Six rack places lie in two rows across the front of a cabinet, and this part holds their instruments. Sizes are from the cabinet's middle and up the slope from the lowest instrument's lower edge.

- It leans back 6.5° on two side brackets with M5 threads at ±502, heights 80 and 187.
- Rows are 133.35 high. Each has one instrument 482.6 wide on the left of the middle, then two of 241.3 on the right.
- Each takes four M5 screws, 8.75 in from its sides and 57.15 apart in height about the row's middle.
- Bodies behind are at least 35 narrower than their panels and lie between heights 5.5 and 260. They go in from the front.
- The heaviest weighs 9.4 kg and is 175 deep.
- Room: side panels 1088 apart; top cover at height 303, inside corner radius 18; the lower front's folded top edge rises to 1.8 below the datum, but ends 7 in front of this part.
- 25 a year.

Twenty-four instrument screws need threads, and the instruments hang from them by their front panels alone. I cut the fascia by laser from 3 mm mild steel, tap it and paint it. Three millimetres gives an M5 nearly four turns, without cage nuts.

The heaviest instrument, 92 N acting 90 behind its panel, presses the panel's top against the fascia and pulls its two lower screws with about 92 × 90 / 57 = 145 N together, which such threads carry easily.

Each column has one opening for both rows, 258.7 high, since the instruments' own panels close the front. The openings are 32 narrower than the panels, so a body passes with 1.5 on each side. The uprights left between columns are 32 wide and take two lines of threads, 17.5 apart.

The plate is 1087 wide, half a millimetre clear of each side panel. Its top corners have a radius of 18, to fit under the cover's shoulders. Four 5.5 holes take the screws into the brackets.

The model, in FreeCAD:

```python
"""Fascia."""

import FreeCAD as App
import Part
from FreeCAD import Vector

CAB_W = 1092
SHOULDER_R = 20
SKIN = 2
RACK_W = 482.6
RACK_U = 44.45
PANEL_T = 3
ROW_H = 3 * RACK_U
RACK_HOLE_IN, RACK_HOLE_PITCH = 8.75, 57.15
FASCIA_SCREWS = [(u, v) for u in (-502, 502) for v in (80, 187)]
CHASSIS_IN = 17.5


def corners(w, h, at=(0, 0)):
    return [(at[0] + i * w / 2, at[1] + j * h / 2) for i, j in ((-1, -1), (1, -1), (1, 1), (-1, 1))]


def upright_edges(shape):
    return [e for e in shape.Edges if abs(e.CenterOfMass.z + PANEL_T / 2) < 1e-4]


def window(w, h, at, r):
    """A cutter through the panel, centred on at, with rounded corners."""
    box = Part.makeBox(w, h, PANEL_T, Vector(at[0] - w / 2, at[1] - h / 2, -PANEL_T))
    return box.makeFillet(r, upright_edges(box))


def holes(d, at):
    return [Part.makeCylinder(d / 2, PANEL_T, Vector(u, v, -PANEL_T)) for u, v in at]


def rack_holes(width, pitch=RACK_HOLE_PITCH, at=(0, 0)):
    return corners(width - 2 * RACK_HOLE_IN, pitch, at)


BAYS = {
    "Rate controller": ((-RACK_W / 2, 1.5 * ROW_H), RACK_W),
    "Ion gauge panel": ((-RACK_W / 2, ROW_H / 2), RACK_W),
    "Rough gauge panel": ((RACK_W / 4, 1.5 * ROW_H), RACK_W / 2),
    "Sequencer panel": ((RACK_W / 4, ROW_H / 2), RACK_W / 2),
    "Blank panel": ((0.75 * RACK_W, 1.5 * ROW_H), RACK_W / 2),
    "Heater panel": ((0.75 * RACK_W, ROW_H / 2), RACK_W / 2),
}

half, top = CAB_W / 2 - SKIN - 0.5, 302
part = Part.makeBox(2 * half, top + 3, PANEL_T, Vector(-half, -3, -PANEL_T))
part = part.makeFillet(SHOULDER_R - SKIN, [e for e in upright_edges(part) if e.CenterOfMass.y > top - 1])

cutters = []
for u, width in sorted({(at[0], width) for at, width in BAYS.values()}):
    cutters.append(window(width - 2 * CHASSIS_IN + 3, 2 * ROW_H - 8, (u, ROW_H), 1.5))
cutters += holes(5, [p for at, width in BAYS.values() for p in rack_holes(width, at=at)])
cutters += holes(5.5, FASCIA_SCREWS)

result = part.cut(cutters)
Part.show(result)
```
